Our robot's camera head stands on four posts, and this part joins the two. Use the pan axis and the posts' tops as datum.

The posts are 16 mm across, at (±31, ±50), each with an M6 thread. On top sits the head's base, 114 mm square with 16 mm corners and a flat underside, held from above by four M6 screws 57 mm from the axis, on the x and y axes, in ears that reach out to 70 mm. It covers the posts' threads. A weather shell hangs underneath from M4 screws at (±62, ±60), which must still be reachable with the base in place. A 32 mm plug on its lead has to pass through the middle during assembly. Stay within ±85 x ±80 mm. Kerb shocks push the head sideways with 440 N, 202 mm above the posts. It's outdoors, in rain. 150 a year.

Bending between the base's screws and the posts sets the thickness. The shock makes 440 x 0.202 = 89 N m, or 780 N at screws 114 mm apart. The worst placed of these pulls midway between two posts 100 mm apart: 780 x 0.1 / 4 = 19.5 N m. Between the middle hole and the edge, less the screw's own hole, 38 mm of plate carries it; 8 mm thick, that is 48 MPa, where 5052-H32 yields at 160. 8 mm also gives the M6 screws enough thread.

I cut the plate from 5052, 148 x 144 mm with 8 mm corners, then drill and tap the screw holes in a jig and paint it.

The posts' screws are countersunk, because the base lies flat over them. Those of the shell are countersunk too and lie outside the base's rounded corners, where a driver reaches them. The base's four holes are tapped right through. A 60 mm hole in the middle passes the plug with room to guide it.

CAD program (FreeCAD, mm):

```python
"""Riser plate."""

import math
import FreeCAD as App
import Part
from FreeCAD import Vector

CLEAR = {4: 4.5, 6: 6.6}


def ring(r, count, start=0):
    """Points evenly spaced on a circle."""
    return [(r * math.cos(math.radians(start + 360 * k / count)), r * math.sin(math.radians(start + 360 * k / count))) for k in range(count)]


def grid(xs, ys):
    return [(x, y) for x in xs for y in ys]


def both(v, about=0):
    return (about - v, about + v)


TOWER_X = 219  # from the robot's middle to the pan axis; RISER_POSTS takes it off again
TOWER_SCREWS = grid(both(31, TOWER_X), both(50))
RISER_T = 8
RISER_SIZE = (148, 144)
SHELL_SCREWS = grid(both(62), both(60))
PAN_BASE_SCREWS = ring(57, 4)


def bore(part, face, points, d, depth):
    """Flat-ended holes that go in from the plane."""
    return part.cut([Part.makeCylinder(d / 2, depth, Vector(x, y, face - depth)) for x, y in points])


def countersink(part, face, points, d, depth):
    """Clearance holes for ISO 10642 screws."""
    part = bore(part, face, points, CLEAR[d], depth)
    sink = 1.12 * d - CLEAR[d] / 2
    return part.cut([Part.makeCone(CLEAR[d] / 2, 1.12 * d, sink, Vector(x, y, face - sink)) for x, y in points])


def plate(xs, ys, r, thickness):
    box = Part.makeBox(xs[1] - xs[0], ys[1] - ys[0], thickness, Vector(xs[0], ys[0], 0))
    return box.makeFillet(r, [e for e in box.Edges if e.BoundBox.ZLength > thickness / 2])


RISER_POSTS = [(x - TOWER_X, y) for x, y in TOWER_SCREWS]


def make_riser_plate():
    riser = plate(both(RISER_SIZE[0] / 2), both(RISER_SIZE[1] / 2), 8, RISER_T)
    face = RISER_T
    riser = countersink(riser, face, RISER_POSTS, 6, RISER_T)
    riser = countersink(riser, face, SHELL_SCREWS, 4, RISER_T)
    riser = bore(riser, face, PAN_BASE_SCREWS, 6, RISER_T)
    riser = bore(riser, face, [(0, 0)], 60, RISER_T)
    return riser


result = make_riser_plate()
Part.show(result)
```
